A telescopic shelf slide must stay open by itself, yet close with a firm push. A soft catch on the middle member does this, working with a steel dimple that passes over it.

- Mounting: a 28 × 6 mm round-ended slot in 1.52 mm steel sheet. It is pushed in by hand, without glue or tools.
- The dimple's flat tip is 3 mm across and travels 1.2 mm above the sheet, along the slot. Its flanks slope 1.25 mm outward for each mm of height.
- The dimple must rest 4 mm before the slide's hard stop, and be braked over those 4 mm. As the slide opens, it comes to rest 3 mm short of the slot's middle.
- Room above the sheet: 2.85 mm. Below it: 2.8 mm.
- Four catches: a left and a right one at each of the slides' two stages. The stages let go one after the other, each at a push of 15 to 50 N on the shelf, so 7.5 to 25 N a catch.
- -5 to 50 °C, 20,000 strokes.
- 40,000 a year.

The catch has to give way and recover without a spring, so it is one piece of pressed NBR. A groove round it fits the slot: the top, 30 × 8 mm, overlaps by 1 mm all round, and the button below by 0.6 mm, with a chamfer so that it pushes through.

The top is a profile for the dimple to ride over. After a ramp 6 mm long comes a ridge 2.3 mm high, which the dimple squeezes by 1.1 mm. Behind it lies a seat 1.1 mm high, where the tip rests with 0.1 mm to spare, so the rubber is not kept under load.

Beyond the seat a cushion rises to 2.7 mm. The dimple climbs it over the last 4 mm and is braked before the steel stops meet. The cushion still passes 0.15 mm under the limit. The mould parts along the middle, so that the groove draws. The release force is to be tested.

The model, in CadQuery:

```python
"""Detent. Buttoned into the middle member's sheet. A dimple rides over its ridge and rests in the seat, which holds the shelf out; the cushion brakes it before the stops."""

import cadquery as cq

RAIL_T = 1.52
DIMPLE_D, DIMPLE_SPREAD = 3, 1.25
DETENT_L = 30
DETENT_W = 8
DETENT_RIM = 1
DETENT_FLOOR, DETENT_RIDGE, DETENT_CUSHION = 1.1, 2.3, 2.7  # heights over the sheet
DETENT_SEAT, RIDGE_L, RIDGE_LEAD = 3, 1.5, 6  # the seat lies off the detent's middle, behind the ridge
BUTTON_H, BUTTON_BRIM = 0.9, 0.6

end, rear, front = DETENT_L / 2, DETENT_SEAT + DIMPLE_D / 2, DETENT_SEAT - DIMPLE_D / 2
ridge, ramp = rear + DIMPLE_SPREAD * (DETENT_RIDGE - DETENT_FLOOR), DIMPLE_SPREAD * (DETENT_CUSHION - DETENT_FLOOR)

profile = (
    cq.Workplane("XZ")
    .polyline([
        (-end - DIMPLE_SPREAD * DETENT_FLOOR, 0), (ramp - end, DETENT_CUSHION),
        (front - ramp, DETENT_CUSHION), (front, DETENT_FLOOR), (rear, DETENT_FLOOR),
        (ridge, DETENT_RIDGE), (ridge + RIDGE_L, DETENT_RIDGE), (ridge + RIDGE_L + RIDGE_LEAD, DETENT_FLOOR),
        (end + DETENT_RIM, DETENT_FLOOR), (end + DETENT_RIM, 0),
    ])
    .close()
    .extrude(DETENT_W, both=True)
)
pad = cq.Workplane("XY").slot2D(DETENT_L, DETENT_W).extrude(DETENT_CUSHION).intersect(profile)

neck = cq.Workplane("XY").slot2D(DETENT_L - 2 * DETENT_RIM, DETENT_W - 2 * DETENT_RIM).extrude(-RAIL_T)

rim = BUTTON_BRIM - DETENT_RIM
button = (
    cq.Workplane("XY", origin=(0, 0, -RAIL_T))
    .slot2D(DETENT_L + 2 * rim, DETENT_W + 2 * rim)
    .extrude(-BUTTON_H)
    .faces("<Z").edges().chamfer(BUTTON_BRIM)
)

result = pad.union(neck).union(button)
```
